Back and long walls of a sealed electronics box that stands upright in a wet robot hull. One a year. Ends, front rim and lid are separate parts.

Datum: middle of the back's outer face; x across, y up, depth forward, in mm.

- Four rubber feet with M4 screws at x ±163, y ±40.
- A circuit board on M3 posts at x -151, -86 and -21, y ±50.
- Seven units, each on two M4 screws 36 apart in x, centred at (16, 29), (72, 29), (130, 29), (16, -9), (72, -9), (130, -9) and (72, -38).
- Their leads reach 70 forward.
- Five M20 cable glands at x -140, -36, 0, 36 and 140, where water cannot stand on them.
- Room: 377 across, 76 above the middle, 100 deep with lid.
- About 10 W of heat; shaking.

Everything mounts on the back, so back, top and bottom are one folded trough with only two long bends and no seam there. The sheet is 1.2 mm 5052 aluminium: light on its rubber feet, free of rust, and a good path for heat. The closed box has about 0.18 m² of surface. Bare aluminium radiates little and sheds some 4.6 W/m²K in still air, so 10 W warm it by some 12 °C above the air in the hull.

Outside it is 144 mm high and 72 mm deep, which clears the leads. With its ends the box is 370 mm wide, so it passes the 377 mm opening.

All 18 holes for feet and units are 4.5 mm and the six for the board 3.4 mm, cut in the same laser run. Their screws go in with sealant. The five 20.2 mm gland holes are in the bottom wall, 44 mm forward of the back. Cables then leave downward, water drips off them, and the lock nuts clear the units' feet.

The part in build123d (millimetres):

```python
"""Board box."""

from build123d import *

X, Y, Z = Vector(1, 0, 0), Vector(0, 1, 0), Vector(0, 0, 1)
SIDES = (-1, 1)  # right, left
CLEAR = {3: 3.4, 4: 4.5, 6: 6.6, 8: 9, 10: 11, 14: 15.5, 16: 17}  # clearance holes by thread
M20 = (20, 1.5)
SKIN_T = 1.2
BEND_R = 1.5
BOX = (370, 144, 72)
BOX_FEET = (326, 80)
BOARD_X = -86
BOARD_HOLES = (130, 100)
BRIDGES, CONTACTOR_AT, MOTOR_FUSES, BOARD_FUSE_AT, BUS_AT, UNIT_SCREWS = ((16, 29), (72, 29)), (130, 29), ((16, -9), (72, -9)), (130, -9), (72, -38), 36
BOX_GLANDS = {"right motor": -140, "signal": -36, "power": 0, "cylinders": 36, "left motor": 140}
GLAND_DEPTH = 44
BOARD_SCREWS = [(i * BOARD_HOLES[0] / 2, j * BOARD_HOLES[1] / 2) for i in (-1, 0, 1) for j in SIDES]


def at(x, y, z, axis=Z, toward=None):
    """A place whose z runs along axis and whose x points toward."""
    return Location(Plane((x, y, z), x_dir=toward or (Y if abs(axis.X) > 0.9 else X), z_dir=axis))


def grid(size, x=0, y=0):
    return [(x + i * size[0] / 2, y + j * size[1] / 2) for i in SIDES for j in SIDES]


def folded(points, thickness, plane, radius=BEND_R):
    """The section of a bent sheet: points run along one face, and the metal lies to their left."""
    line = [Vector(*p) for p in points]
    left = [(q - p).normalized().rotate(Axis.Z, 90) for p, q in zip(line, line[1:])]
    pairs = list(zip(left[:1] + left, left + left[-1:]))
    other = [p + (a + b) * (thickness / (1 + a.dot(b))) for p, (a, b) in zip(line, pairs)]
    radius = max(radius, thickness)
    with BuildSketch(plane) as sketch:
        with BuildLine():
            Polyline(*line, *other[::-1], close=True)
        make_face()
        for p, q, (a, b) in list(zip(line, other, pairs))[1:-1]:
            outside, inside = (p, q) if a.cross(b).Z > 0 else (q, p)
            fillet(sketch.vertices().sort_by_distance(outside)[0], radius + thickness)
            fillet(sketch.vertices().sort_by_distance(inside)[0], radius)
    return sketch.sketch


def cross_hole(d, centre, axis, length=200):
    with Locations(at(*centre, axis)):
        Cylinder(d / 2, length, mode=Mode.SUBTRACT)


def box_trough(size):
    """The floor and long walls of a sheet box."""
    w, d, h = size
    with BuildPart() as trough:
        extrude(folded([(-d / 2, h), (-d / 2, 0), (d / 2, 0), (d / 2, h)], SKIN_T, Plane.YZ), amount=w / 2 - SKIN_T, both=True)
    return trough.part


UNIT_HOLES = [(x + s * UNIT_SCREWS / 2, y) for x, y in (*BRIDGES, CONTACTOR_AT, *MOTOR_FUSES, BOARD_FUSE_AT, BUS_AT) for s in SIDES]

with BuildPart() as box:  # the screws through its back go in with sealant
    add(box_trough(BOX))
    with BuildSketch():
        with Locations(*grid(BOX_FEET), *UNIT_HOLES):
            Circle(CLEAR[4] / 2)
        with Locations(*[(BOARD_X + x, y) for x, y in BOARD_SCREWS]):
            Circle(CLEAR[3] / 2)
    extrude(amount=SKIN_T, mode=Mode.SUBTRACT)
    for x in BOX_GLANDS.values():
        cross_hole(M20[0] + 0.2, (x, -BOX[1] / 2, GLAND_DEPTH), Y, 10)

result = box.part
```
